- Makes the sliding contact between a 6 mm round pin and the socket round it, in the connector between stacked battery units.
- Current: 50 A continuous.
- The socket's bore is 7.5 mm across. It runs 12.2 mm from the mouth down to a step with a 6.4 mm hole. A plastic lip with a 6.5 mm opening lies 0.2 mm above the mouth.
- The pin has a 1.5 mm radius at its end. The shortest pin reaches 13.3 mm below the mouth.
- When a unit is lifted, this contact must hold for at least 5.3 mm, so that the signal contacts part first.
- Only the weight of the upper unit closes the connector, so each of these contacts may take about 8 N of push.
- The socket is soldered to its lead before this part goes in from the mouth.
- 900,000 a year, for -10 to 50 °C.

Fifty amps have to cross a sliding joint that closes under little force. I spread them over eight sprung fingers, 50/8 = 6.3 A each. Beryllium copper is both springy and conductive. The band is stamped from 0.2 mm strip, formed, and plated with 4 µm of silver.

- **Ring:** eight flats, open at one corner. Its corners lie on 7.56 mm, so it must close slightly to enter the 7.5 mm bore and then grips it.
- **Fingers:** 1.9 mm wide, arched inward to a 5.6 mm circle. A 6 mm pin presses each out by 0.2 mm, until its free end rests on the bore.
- **Stress:** at an estimated 3 N a finger, 3 x 3 x 10/16 = 5.6 N·mm on 1.9 x 0.2²/6 = 0.0127 mm³ gives about 440 MPa. Hardened strip yields at about 750 MPa.
- **Length:** 12 mm, which fits above the step. The crowns lie 7 mm below the mouth, so the shortest pin keeps contact for 6.3 mm of lift.

CAD program (FreeCAD, mm):

```python
"""Power band. The socket's mouth lies at z = 18.8 and faces up; the plastic tower round the socket, with the lip at its top, ends at z = 28."""

from math import cos, pi, sin, tan

import FreeCAD as App
import Part
from FreeCAD import Vector

TOWER_H = 28
SEAT_TIGHT = 0.03
POWER = dict(pin=6,  # pin
             bore=7.5, lip=9,  # socket; its tower's lip keeps a finger 7 off it, and the band in it
             strip=0.2, fingers=8, finger=1.9, ring=2, slope=5, press=0.2)  # contact band
Z = Vector(0, 0, 1)


def outline(points):
    """A polygon; a third number rounds that corner."""
    places = [Vector(p[0], p[1], 0) for p in points]
    corners = []
    for i, p in enumerate(places):
        if len(points[i]) == 2:
            corners.append((p,))
            continue
        r = points[i][2]
        a = (places[i - 1] - p).normalize()
        b = (places[(i + 1) % len(places)] - p).normalize()
        angle = a.getAngle(b) / 2
        middle = p + (a + b).normalize() * (r / sin(angle) - r)
        corners.append((p + a * (r / tan(angle)), middle, p + b * (r / tan(angle))))
    edges = []
    for c, following in zip(corners, corners[1:] + corners[:1]):
        if len(c) == 3:
            edges.append(Part.Arc(*c).toShape())
        edges.append(Part.LineSegment(c[-1], following[0]).toShape())
    return Part.Face(Part.Wire(edges))


def bent(points, t, r):
    """The section of a strip t thick, with its middle on the points and bends of inside radius r."""
    points = [Vector(*p) for p in points]
    ways = [(b - a).normalize() for a, b in zip(points, points[1:])]
    right, left = [], []
    for p, a, b in zip(points, [ways[0], *ways], [*ways, ways[-1]]):
        mitre, turn = Vector(-a.y - b.y, a.x + b.x, 0) * (t / 2 / (1 + a.dot(b))), a.cross(b).z
        for side, q, inside in ((left, p + mitre, turn > 0), (right, p - mitre, turn < 0)):
            side.append((q.x, q.y, r if inside else r + t) if abs(turn) > 1e-6 else (q.x, q.y))
    return outline(right + left[::-1])


def socket_top(size):
    return TOWER_H - size["lip"] - 0.2


def band_radii(size):
    """Of a band's corners and of its fingers' bends; then from the axis to the middle of the strip, at its flats and at its fingers' crowns."""
    t = size["strip"]
    corner = 2 * t
    flats = (size["bore"] / 2 + SEAT_TIGHT - corner - t) * cos(pi / size["fingers"]) + corner
    return corner, 4 * corner, flats + t / 2, size["pin"] / 2 - size["press"] + t / 2


size = POWER

t, count, (corner, knee, flats, crown) = size["strip"], size["fingers"], band_radii(size)
half, root = flats * tan(pi / count), socket_top(size) - size["ring"]
ring = [App.Rotation(Z, 360 * k / count).multVec(Vector(flats, half - t * (k == count - 1), 0)) for k in range(count)]
arch = bent([(flats, socket_top(size)), (flats, root), (crown, root - size["slope"]), (flats, root - 2 * size["slope"])], t, knee)

band = bent([(flats, t - half), *ring], t, corner).extrude(Z * (socket_top(size) - root - corner))
band.translate(Z * (root + corner))

finger = arch.extrude(Z * size["finger"])
finger.translate(Z * (-size["finger"] / 2))
finger = finger.rotated(Vector(0, 0, 0), Vector(1, 0, 0), 90)
fingers = [finger.rotated(Vector(0, 0, 0), Z, 360 * k / count) for k in range(count)]

result = band.fuse(fingers).removeSplitter()
Part.show(result)
```
